A coloured front panel covers the middle of a sampler's lift tower, where users see it first, and is wiped with water and detergent; 300 are needed a year. It lies on a flat plate, 112 mm wide and 258 mm high, and with heights from the plate's foot, it must leave free the plate's slot (13 mm wide, from 82 to 219 mm, on the centre line), in which a 10 mm wide arm travels between 96 and 204 mm. M3 threads wait at 57 and 170 mm, 38.5 mm to each side, and one more at 225 mm on the centre line, and a 12 mm blanking plug at 71 mm must come out so that the lift screw can be greased.

The panel carries no load, so colour, a smooth face and clean edges decide. Cast acrylic, 3 mm thick, has its colour all through, so scratches don't show a different layer, and a laser cuts the outline, slot and holes in one pass without a tool.

It is 87 mm wide, which leaves 3.3 mm of material outside the side screws' 3.4 mm holes. The top is a half circle ending at 231 mm. The upper screw then has 4.3 mm to the edge and 4.3 mm to the slot, so neither bridge is thin. The panel's lower edge stays 3 mm above the plate's foot, out of standing liquid.

The slot repeats the one behind it, with 3 mm corner radii, as sharp corners start cracks in acrylic. Alcohol also cracks laser-cut edges, so only water and detergent may be used on it.

The part in CadQuery (millimetres):

```python
"""Blue panel, lying on its back: Y runs up from the plate's foot, and Z toward the viewer. The heights of top, slot, screws and plug are entered from the bench, deck_z below that foot."""

import cadquery as cq

CLEARANCE = {2: 2.4, 3: 3.4, 4: 4.5, 5: 5.5}
foot_h = 7
drum_h = 131
deck_z = foot_h + drum_h
blue_w, blue_top, blue_t, slot_w, slot_z = 87, 369, 3, 13, (220, 357)
blue_screws = [(x, z) for x in (-38.5, 38.5) for z in (195, 308)]
blue_top_screw = 363
dome_z = 209
dome_hole = 12


def arm_slot():
    return (
        cq.Workplane("XY")
        .center(0, sum(slot_z) / 2 - deck_z)
        .rect(slot_w, slot_z[1] - slot_z[0])
        .extrude(blue_t)
        .edges("|Z")
        .fillet(3)
    )


blue_xy, blue_top_xy = [(x, z - deck_z) for x, z in blue_screws], [(0, blue_top_screw - deck_z)]
dome_xy = [(0, dome_z - deck_z)]  # behind the plug, the lift screw is greased

spring = blue_top - deck_z - blue_w / 2
panel = (
    cq.Workplane("XY")
    .moveTo(-blue_w / 2, 3)
    .lineTo(blue_w / 2, 3)
    .lineTo(blue_w / 2, spring)
    .threePointArc((0, spring + blue_w / 2), (-blue_w / 2, spring))
    .close()
    .extrude(blue_t)
    .edges("|Z")
    .edges("<Y")
    .fillet(3)
    .cut(arm_slot())
)
panel = (
    panel.faces(">Z")
    .workplane(origin=(0, 0, blue_t))
    .pushPoints(blue_xy + blue_top_xy)
    .hole(CLEARANCE[3])
    .faces(">Z")
    .workplane(origin=(0, 0, blue_t))
    .pushPoints(dome_xy)
    .hole(dome_hole)
)

result = panel
```
